Two of these, one on each side, stiffen the floor of an outdoor delivery robot that weighs 58 kg laden. We need twenty a year.

Measure rearward from the front post's axis, in mm. Posts 30 square, with M8 threads in their feet, stand on the part at 0, 205 and 365. Their bolts come up through the 3 mm floor below. An axle plate lies flat against the outer faces of posts and part.

From below it also takes an M5 floor screw at -100 and the M6 screws of a roller hanger at 347 and 395. On top sit a battery cradle (M5 at -101 and -37) and tray mounts (M5 at 40 and 165).

Castor nuts leave 36 of width, centred on the posts. The space ends at -140 and 455. The castor can push up with 850 N, up to 77 ahead of the front post. The air is damp.

Seven fixings besides the post bolts would mean seven threads in a plain bar. A slotted profile takes them all on nuts that slide to their place, so I use stock 30 x 30 in 6063-T6 with 8.2 mm slots. It is flush with the posts for the axle plate, and 3 mm clear of the castor nuts' space on each side.

The only drilling is three 9 mm holes right through, for the M8 post bolts, at 115, 320 and 480 mm from the front end. The bar is sawn to 550 mm. That leaves 14 mm in front of the first cradle screw and 40 mm behind the last hanger screw.

The castor's push bends it most at the front post: 850 x 77 / 1,950 mm³ = 34 MPa at the drilled section, even if the floor gives no help. The alloy has several times that. The ends need no threads.

The part in FreeCAD (millimetres):

```python
"""Frame rail. A length of slotted profile that runs rearward along z from its front end at z = 0, with x up. The front post's axis is at z = 115."""

import FreeCAD as App
import Part
from FreeCAD import Vector

BIG = 30  # slotted profile: series 30 slot 8
SLOT = (8.2, 2.1, 16.5, 4.6, 9)  # mouth, lip, chamber, its straight depth, whole depth
CORE_THREAD = 8  # thread in the core
PROFILE_R, CORNER_VOID = 2, 3.4
PORTAL_Y = (-285, -80, 80)
RAIL_Y = -400
RAIL_L = 550
TAP_DRILL = {3: 2.5, 4: 3.3, 5: 4.2, 6: 5, 8: 6.8}
CLEAR = {3: 3.4, 4: 4.5, 5: 5.5, 6: 6.6, 8: 9}
SIDES = (1, -1)
X, Z = Vector(1, 0, 0), Vector(0, 0, 1)


def profile_bar(size, length):
    mouth, lip, chamber, straight, depth = SLOT
    half = [(size / 2 - deep, wide / 2) for deep, wide in ((0, mouth), (lip, mouth), (lip, chamber), (straight, chamber), (depth, chamber - 2 * (depth - straight)))]
    outline = half + [(x, -y) for x, y in half[::-1]]
    points = [Vector(x, y, 0) for x, y in outline]
    slot = Part.Face(Part.makePolygon(points + points[:1])).extrude(Z * length)

    blank = Part.makeBox(size, size, length, Vector(-size / 2, -size / 2, 0))
    corners = [e for e in blank.Edges if abs(e.Length - length) < 1e-6]
    blank = blank.makeFillet(PROFILE_R, corners)

    voids = [slot.rotated(Vector(0, 0, 0), Z, angle) for angle in (0, 90, 180, 270)]
    voids.append(Part.makeCylinder(TAP_DRILL[CORE_THREAD] / 2, length))
    middle = (size + chamber) / 4
    for sx in SIDES:
        for sy in SIDES:
            corner = Vector(sx * middle - CORNER_VOID / 2, sy * middle - CORNER_VOID / 2, 0)
            voids.append(Part.makeBox(CORNER_VOID, CORNER_VOID, length, corner))
    return blank.cut(voids)


bar = profile_bar(BIG, RAIL_L)
for y in PORTAL_Y:
    start = Vector(-BIG / 2, 0, y - RAIL_Y)
    bar = bar.cut(Part.makeCylinder(CLEAR[CORE_THREAD] / 2, BIG, start, X))

result = bar
Part.show(result)
```
